A 9.5 kg backpack robot needs a pad between its metal plate and the wearer's back. A soft facing will be sewn to the pad's front. Datum: a point on the plate's centre line, x to the left, z up, mm.

The plate is 260 wide, from z −180 to 200, with ears out to x ±166 between z −56 and −16. M4 fixing points for the pad: (±112, 52), (±52, −100).

Screw heads stand up to 2.75 proud of the plate: 9.5 across at (±108, 26), (±108, −12), (−66.8, 122.5), (−40.8, 107.5), (−14.8, 92.5); 7.6 across at (28.5, 69.5), (103.5, 69.5).

The belt, 38 wide, leaves the plate sideways at z −80, from x ±70, and curves forward beyond ±110. Lower straps, 25 wide, rise at x ±150 from z −52 and turn forward by z −7. Shoulder straps start above z 133. Each strap's root is clamped on the plate by a 3 mm bar, 30 × 25, with two M4 screws, whose heads stand 6.7 proud. Sweat and daily wear; two a year.

The pad must cover the screw heads and most of the plate's edge below the shoulder straps, yet let the other straps out. I cut it from 5 mm padded spacer fabric, which lets air through and is thicker than the 2.75 mm heads. For two a year it is cut straight from the sheet, with no die.

It is 380 mm wide, 24 mm past the ears on each side, and reaches 6 mm below the plate. Upward it narrows to end at z 132, just under the shoulder straps.

Eight 12 mm holes and a 12 mm slot clear the screw heads, by 1.25 mm all round at the largest. The four fixing holes are 8 mm, so that spacers in them take the screws' clamping and the fabric isn't crushed. A 12 mm washer on each spacer holds the fabric by 2 mm all round; the 7.6 mm screw heads alone would slip through.

Two pairs of windows let the straps through: 84 × 44 mm for the belt, and 32 × 57 mm for the lower straps, 3.5 mm wider than the webbing on each side. The screw heads on the straps' bars stand 1.7 mm above this pad, so the facing must be 5 mm thick too, with the same outline and windows; the heads then lie 3.3 mm below its front. The pad's own screw heads, on their 1 mm washers, stand 3.2 mm above it, so the facing also needs a 14 mm hole over each washer; there the heads lie 1.8 mm below its front.

Narrow strips of fabric would tear in daily wear. If the lower straps' windows ended at z −55, only 3 mm would part them from the belt's, so the two windows on each side overlap and form one opening. The outline's corners lie at (±190, 0), which leaves 12.7 mm from the lower strap's window to the slanting edge; at z −12 they would leave 5.9 mm. A round hole at (−66.8, 122.5) would leave 3.5 mm above it, so there the slot runs out through the top edge.

CAD program (build123d, mm):

```python
"""Back pad. The pad is bolted on; its facing is sewn to it, and keeps the screws' heads off the wearer."""

import math
from build123d import *

SIDES = (-1, 1)


def sin(degrees):
    return math.sin(math.radians(degrees))


def cos(degrees):
    return math.cos(math.radians(degrees))


BEAM_ABOVE = 7
MAST_X = -272
POST_X = 108
POST_SCREW = 19
PACK_T = 4
COMPUTER_AT = (66, 107)
VESA = 75
COMPUTER_HOLES = [(COMPUTER_AT[0] + a * VESA / 2, COMPUTER_AT[1] + b * VESA / 2) for a in SIDES for b in SIDES]
POST_HOLES = [(a * POST_X, BEAM_ABOVE + b * POST_SCREW) for a in SIDES for b in SIDES]
MAST_SLOPE = 30
MAST_KNEE = 241
MAST_LONG = 310


def on_mast(run, across=0):
    """A spot (x, z) on the sloping mast that is screwed to the plate's rear; run is measured down the slope from the mast's bend."""
    return (MAST_X + run * cos(MAST_SLOPE) + across * sin(MAST_SLOPE), MAST_KNEE - run * sin(MAST_SLOPE) + across * cos(MAST_SLOPE))


MAST_HOLES = [on_mast(run) for run in range(207, MAST_LONG, 30)]
PAD_T, PAD_OUTLINE = 5, [(190, -186), (190, 0), (135, 25), (130, 105), (80, 132)]  # two layers
PAD_HOLES, WASHER_D, SLEEVE_D = [(a * x, z) for a in SIDES for x, z in ((112, 52), (52, -100))], 12, 8  # they hold the pad alone
PAD_WINDOWS = [(66, 150, -102, -58), (134, 166, -60, -3)]  # belt and lower straps come through from the plate; the windows overlap, so that no narrow strip is left
TOP_SCREW = MAST_HOLES[1]  # the topmost head under the pad, too near its edge for a round hole


def holes(spots, d):
    with Locations(*spots):
        Circle(d / 2, mode=Mode.SUBTRACT)


def rectangle(x0, x1, y0, y1, mode=Mode.ADD):
    with Locations(((x0 + x1) / 2, (y0 + y1) / 2)):
        Rectangle(abs(x1 - x0), abs(y1 - y0), mode=mode)


facing = False

with BuildPart() as pad:
    with BuildSketch(Plane.XZ.offset(PACK_T + PAD_T * facing)) as face:
        Polygon(*PAD_OUTLINE, *[(-x, z) for x, z in PAD_OUTLINE[::-1]], align=None)
        fillet(face.vertices(), 10)
        holes([(x, z) for x, z in MAST_HOLES + POST_HOLES + COMPUTER_HOLES if z < TOP_SCREW[1]], 12)  # room for screw heads
        with Locations((TOP_SCREW[0], TOP_SCREW[1] + 10)):  # a slot, out through the top edge
            SlotCenterToCenter(20, 12, rotation=90, mode=Mode.SUBTRACT)
        holes(PAD_HOLES, WASHER_D + 2 if facing else SLEEVE_D)
        for x0, x1, z0, z1 in PAD_WINDOWS:
            for side in SIDES:
                rectangle(side * x0, side * x1, z0, z1, Mode.SUBTRACT)
    extrude(amount=PAD_T)

result = pad.part
```
